- A plain bearing for the front of a servo's output shaft, next to the arm.
- Shaft: ground, hardened steel journal, 3.49 mm; a 3.4 mm spline must pass through first.
- Seat: 4.18 mm bore in a milled aluminium case, with a floor round a 3.75 mm opening. Measured from that floor, the shaft's 4.1 mm collar stands at 3.1 mm and needs 0.1 mm of end play.
- Load: 146 N radial at the peak, for half a second; swings of 60 degrees each way at up to 600 degrees a second.
- Greased at assembly, some dust, 0 to 45 °C.
- 2,000 a year.

Only 0.35 mm of wall fits between journal and seat, too little for balls. A phosphor bronze sleeve takes the load: 146 N over 3.5 x 3 mm is 14 MPa, at a sliding speed of only 18 mm/s.

The length is 3 mm, all that the collar's end play leaves. The outside is 4.2 mm, a 0.02 mm press in the seat. The bore is 3.5 mm, for 0.01 mm of running play; pressing closes it slightly, so it is burnished to size in the case.

It is turned, drilled and reamed from rod in one holding, which keeps bore and outside concentric. Two 0.1 mm chamfers do different jobs: one on the outside leads the bush into its seat, and one in the bore, at the other end, leads the shaft in.

The model, in FreeCAD:

```python
"""Front bush. z = 0 lies on the seat's floor, and the bush runs from there to -z, where the shaft enters."""

import FreeCAD as App
import Part
from FreeCAD import Vector

EDGE = 0.1  # both chamfers
bore, outside, length = 3.5, 4.2, 3  # no stock ball bearing both passes the spline and fits the case; the bore is burnished to size once pressed in


def round_edges(part, z, d):
    return [
        e
        for e in part.Edges
        if isinstance(e.Curve, Part.Circle)
        and abs(e.Curve.Center.z - z) < 1e-4
        and abs(2 * e.Curve.Radius - d) < 1e-4
    ]


part = Part.makeCylinder(outside / 2, length, Vector(0, 0, -length))
part = part.cut(Part.makeCylinder(bore / 2, length + 2, Vector(0, 0, -length - 1)))
part = part.makeChamfer(EDGE, round_edges(part, 0, outside) + round_edges(part, -length, bore))

result = part
Part.show(result)
```
